Design the pivot pin on which a stacker's sprung drive arm swings 4 degrees down and 2 degrees up, all day, 70 mm above a dusty warehouse floor. Measured from the truck's centre line, the arm's two bronze bushes reach from 110 to 132 mm on each side, and the fixed blocks that hold the pin from 132.5 to 157.5 mm; bushes and blocks will be bored to suit the pin. One end may carry 5.2 kN in any direction across the axis, the pin must neither turn in the blocks nor creep out, and 200 are needed a year.

One pin through all four bores keeps both sides in line, so it runs the full 315 mm between the blocks' outer faces.

Bending sets the diameter. From the middle of a bush to the middle of its block is 24 mm: 5.2 kN x 24 mm = 125 N m. At 20 mm diameter that is 159 MPa, and the bush sees 5.2 kN / (20 x 22 mm) = 12 MPa, both moderate.

Short swings in dust wear a soft pin, so I start from hardened shaft. It is faced, chamfered 1 mm at both ends to lead it through the bushes, and ground to 0.06 mm under 20 mm for a running fit.

A 5 mm cross hole, 12.5 mm from one end, takes a spring pin through the block. That stops turning and creeping together, and it lies beyond the most heavily bent length. The other end needs no lock.

The model, in FreeCAD:

```python
"""Arm pin, drawn upright: z runs along it, across the truck, from the truck's centre line."""

import FreeCAD as App
import Part
from FreeCAD import Vector

LEFT = Vector(0, 1, 0)
LEAD_IN = 1
RUN = 0.06

LOCK_PIN = 5
PIVOT_Y = 120
PIVOT_D = 20
ARM_LUG_T = 20
BUSH_FLANGE = 2
FRAME_LUG_T = 25
FRAME_LUG_Y = PIVOT_Y + ARM_LUG_T / 2 + BUSH_FLANGE + 0.5 + FRAME_LUG_T / 2

d = PIVOT_D
length = 2 * FRAME_LUG_Y + FRAME_LUG_T
play = RUN

pin = Part.makeCylinder((d - play) / 2, length, Vector(0, 0, -length / 2))
pin = pin.makeChamfer(LEAD_IN, [e for e in pin.Edges if isinstance(e.Curve, Part.Circle)])
lock = Part.makeCylinder(LOCK_PIN / 2, 2 * d, Vector(0, -d, FRAME_LUG_Y), LEFT)

result = pin.cut(lock)
Part.show(result)
```
